Each tail rotor blade of our helicopter folds about an M3 bolt and needs a metal eye for it. The blade is moulded in glass-filled nylon; its root is 15 wide and 4.8 thick. The origin is on the bolt's axis, at the blade's mid-plane.

The bolt has a plain shank of 2.97. On each side, a steel sleeve in the blade holder ends in a flat face 5.1 across, at z = ±2.45. Tightening the bolt must clamp metal on metal and leave the nylon unsqueezed, even when it swells a little with damp. The eye must not work loose in the blade, along its axis or round it.

The blade pulls sideways on the eye with about 500 N in flight, at 5,900 rpm, in rain. Leave the root as much nylon beside the eye as you can. One aircraft has three blades, so make 120 a year.

The two sleeves fix the length at 4.9. The root is 4.8 thick, so the ends stand 0.05 proud on each side, and the bolt's force runs through steel only.

The outside is a compromise. A fat bush spreads the pull, but takes nylon from the 15 mm root. I choose 5 across, which leaves a 1 mm wall round the 3 mm bore and 4.5 to 5 mm of nylon on each side.

A collar, 6 across and 3 long, sits at the middle. Its shoulders lock the bush along its axis, and its knurl stops it from turning once nylon has flowed round it. The projected area is 5 × 1.9 + 6 × 3 = 27.5 mm², less the proud ends, so 500 N presses the nylon with about 19 MPa.

Stainless 303 resists rain and turns easily. The bush is turned, knurled and parted off, and its second end is finished in a second chucking.

CAD program (build123d, mm):

```python
"""Tail bush. Its knurled collar locks it in the tail blade; the knurl isn't drawn. Its ends stand proud of the root, so that the bolt clamps steel and no nylon. z = 0 is its middle."""

from build123d import *

FORK_PLAY = 0.1
TAIL_BOLT_D = 3
TAIL_ROOT_THICK = 5
TAIL_BUSH_D = 5
TAIL_COLLAR = (6, 3)


def outline(*corners, plane=Plane.XY):
    """A closed outline; a third number rounds that corner."""
    with BuildSketch(plane) as sketch:
        Polygon(*[c[:2] for c in corners], align=None)
        for x, y, *radius in corners:
            if radius:
                fillet(sketch.vertices().sort_by_distance((x, y, 0))[0], radius[0])
    return sketch.sketch


def both_flanks(*half):
    """The corners of an outline that is symmetric about its first axis."""
    return [*half, *[(c[0], -c[1], *c[2:]) for c in half[::-1]]]


def turned(*profile, mode=Mode.ADD):
    """Revolves a profile of (radius, z) about z."""
    revolve(outline(*profile, plane=Plane.XZ), Axis.Z, mode=mode)


end, r, collar, shoulder = (TAIL_ROOT_THICK - FORK_PLAY) / 2, TAIL_BUSH_D / 2, TAIL_COLLAR[0] / 2, TAIL_COLLAR[1] / 2
with BuildPart() as bush:
    turned(*both_flanks((TAIL_BOLT_D / 2, end), (r, end), (r, shoulder), (collar, shoulder)))

result = bush.part
```
